Four tools a year each need one plate to carry two 45 mm die sections, meeting at x = 661 mm, over x 208 to 895 and y ±380, 25 mm above a shoe under 600 kN. It clears 12 mm dowels (399/840, ±360), M16 screws (872, ±355; 448/692, ±135; 232, 0; 290/545, 355; 232/568, −355; 872, −25), 40 mm pins (785, ±343; 336, 343; 322, −343), 29 mm lifter heads (259/519/835, ±310; 232/872, ±115.5; 476/692, ±178.5) and a cam 24.5 mm wide, sliding at x = 640 from y = 206 outwards. Slugs leave 6 mm holes in 19 rows, 21 mm apart from y = −189, eight to a row, 23.75 mm apart from x = 286 (every second row shifted half a spacing), and oil drips 190 mm further on; both are omitted if either is within 23 mm of a screw or lifter; pilot drains at 297/487/677/867, ±281.

One plate under both die sections keeps them level across their joint. It is milled from pre-hardened 42CrMo4 and ground to 25 mm, so no quench can warp it.

The dowels pass straight into the shoe, so this plate locates nothing. It is about 1 mm smaller all round than the dies, and its holes are loose: 13 mm for dowels, 43 mm for pins, 32 mm for lifter heads. Ordinary drilling and milling are accurate enough.

Slug holes are 8 mm, wider than the 6 mm above, so a slug meets no ledge.

The oil drains would be shut off by a plain plate. Instead of a hole under each, a groove 6 mm wide and 3 mm deep follows each row to one 8 mm hole under its last drain. That makes 19 holes.

The cam runs in a slot 25 mm wide, cut right through and open at the edge. The plate weighs about 95 kg, so it has four M12 threads for lifting.

The part in CadQuery (millimetres):

```python
"""Perforating backing. Origin under the plate's middle, which is x = 551.5, y = 0 in the brief."""

from math import dist
import cadquery as cq


def both(*places):
    """Each place and its twin on the other side of the strip's centre line."""
    return [(x, side * y) for x, y in places for side in (1, -1)]


CLEAR = {10: 11, 16: 17.5}
FEED = 190
BACKING_T = 25
DIE_W, BACKING_ENDS = 760, (-1105, -376, 208, 895)
EDGE_Y, SMALL_Y, GUIDE_Y, LIFTER_Y, PILOT_Y = 355, 360, 343, 310, 281  # rows along the edges
OUTER_Y, INNER_SCREW_Y, INNER_Y = 178, 135, 120  # rows under the strip
DIE_SCREWS = (both(*[(x, EDGE_Y) for x in (-1080, -702, -400, -352, -85, 183, 872)])
              + both(*[(x, INNER_SCREW_Y) for x in (-675, 448, 692)])
              + [(x, 0) for x in (-1003, -400, -352, -85, 183, 232)]
              + [(290, EDGE_Y), (545, EDGE_Y), (232, -EDGE_Y), (568, -EDGE_Y), (872, -25)])
ROOM = 1  # round a backing plate and in its holes, which locate nothing
BACKING_X, BACKING_L = zip(*[((a + b) / 2, b - a - 2 * ROOM) for a, b in zip(BACKING_ENDS, BACKING_ENDS[1:])])
BACKING_EYES = both(*[(x + offset, 230) for x in BACKING_X for offset in (-200, 200)])  # M12 lifting threads
DOWEL_D = 12
DIE_DOWELS = both(*[(x, SMALL_Y) for x in (-968, 130, 399, 840)])
POST_D = 40
GUIDES = (both(*[(x, GUIDE_Y) for x in (-928, -490, -250, 785)])
          + [(4, GUIDE_Y), (80, -GUIDE_Y), (336, GUIDE_Y), (322, -GUIDE_Y)])
GUTTER_W, GUTTER_DEPTH, GUTTER_R = 6, 3, 2.5  # oil grooves
BACKING_SLUG_D = 8
PILOT_X = -843
BUTTONS = both((PILOT_X, PILOT_Y))
PILOTS = both(*[(PILOT_X + k * FEED, PILOT_Y) for k in range(1, 10)])
FIELD_X, FIELD_COLUMNS, FIELD_ROWS, ROW_PITCH, FIELD_KEEP_OUT = 286, 8, 19, 21, 23
COLUMN_PITCH = FEED / FIELD_COLUMNS  # the first pitch pierces, the second dimples the rims
LIFTERS = both(*[(x, LIFTER_Y) for x in (-808, -427, -318, -52, 141, 259, 519, 835)])
LIFT_PINS = both(*[(x, rows * ROW_PITCH) for x, rows in ((232, 5.5), (476, 8.5), (692, 8.5), (872, 5.5))],  # between rows of dimples
                 *[(x, INNER_Y) for x in (-1003, -400, -352, -85, 183)], (-755, OUTER_Y), (-545, OUTER_Y))
HEAD_D = 29
ARM_Y = 305
ARM_W = 34
ARM_SCREWS = both((-1030, ARM_Y + ARM_W / 2), (-988, ARM_Y + ARM_W / 2))
CAM_X = 640
CAM_W = 25
CAM_NOSE = 26
CAM_RAMP = 12
CAM_R = 6
CAM_VALLEY = (CAM_NOSE + CAM_RAMP, 60)  # the punch idles here until the cylinder pulls the nose under it
PUNCH_Y = 250
CAM_Y = PUNCH_Y - CAM_VALLEY[0] - 6
CAM_SLOT = (CAM_X - CAM_W / 2, CAM_X + CAM_W / 2, CAM_Y - 3, DIE_W / 2 + 20)  # the cylinder's bumpers halt the cam short of its end


def station(x, ends):
    return sum(x > end for end in ends[1:-1])


def about(x0, table, where):
    """The holes of a table that lie in one piece, measured from x0."""
    rows = [([(x - x0, y) for x, y in places if where(x, y)], d) for places, d in table]
    return [(places, d) for places, d in rows if places]


GRID = [(FIELD_X + (i + j % 2 / 2) * COLUMN_PITCH, (j - FIELD_ROWS // 2) * ROW_PITCH)
        for j in range(FIELD_ROWS) for i in range(FIELD_COLUMNS)]
DRUM_HOLES = [(x, y) for x, y in GRID if all(dist((x + fed, y), p) > FIELD_KEEP_OUT for fed in (0, FEED) for p in DIE_SCREWS + LIFT_PINS)]
DIMPLES = [(x + FEED, y) for x, y in DRUM_HOLES]
DIMPLE_ROWS = {y: [u for u, v in DIMPLES if v == y] for x, y in DIMPLES}
GUTTERS = [(min(row) - GUTTER_W / 2, max(row), y - GUTTER_W / 2, y + GUTTER_W / 2) for y, row in DIMPLE_ROWS.items()]
OUTLETS = BUTTONS + PILOTS + DRUM_HOLES + [(max(row), y) for y, row in DIMPLE_ROWS.items()]  # for slugs and oil
BACKING_TABLE = [
    (DIE_SCREWS, CLEAR[16]), (ARM_SCREWS, CLEAR[10]), (DIE_DOWELS, DOWEL_D + ROOM), (BACKING_EYES, 12),
    (GUIDES, POST_D + 3 * ROOM), (LIFTERS + LIFT_PINS, HEAD_D + 3 * ROOM), (OUTLETS, BACKING_SLUG_D)]
BACKING_HOLES = [about(x0, BACKING_TABLE, lambda x, y: station(x, BACKING_ENDS) == n) for n, x0 in enumerate(BACKING_X)]


def drill(plate, table, top):
    """Cuts a hole table into a plate that lies between z = 0 and top."""
    for places, d in table:
        plate = (plate.copyWorkplane(cq.Workplane("XY", origin=(0, 0, top)))
                 .pushPoints(places).hole(d))
    return plate


def pocket(plate, bay, floor, x0, radius):
    """Mills the rectangle (x from, x to, y from, y to) down to a floor."""
    left, right, near, far = bay
    return plate.cut(
        cq.Workplane("XY", origin=((left + right) / 2 - x0, (near + far) / 2, floor))
        .rect(right - left, far - near)
        .extrude(2 * BACKING_T)
        .edges("|Z").fillet(radius))


n = 2

piece = cq.Workplane("XY").box(BACKING_L[n], DIE_W - 2 * ROOM, BACKING_T, centered=(True, True, False))
piece = pocket(piece, CAM_SLOT, 0, BACKING_X[n], CAM_R - 1)
for bay in GUTTERS:
    piece = pocket(piece, bay, BACKING_T - GUTTER_DEPTH, BACKING_X[n], GUTTER_R)
piece = drill(piece, BACKING_HOLES[n], BACKING_T)

result = piece
```
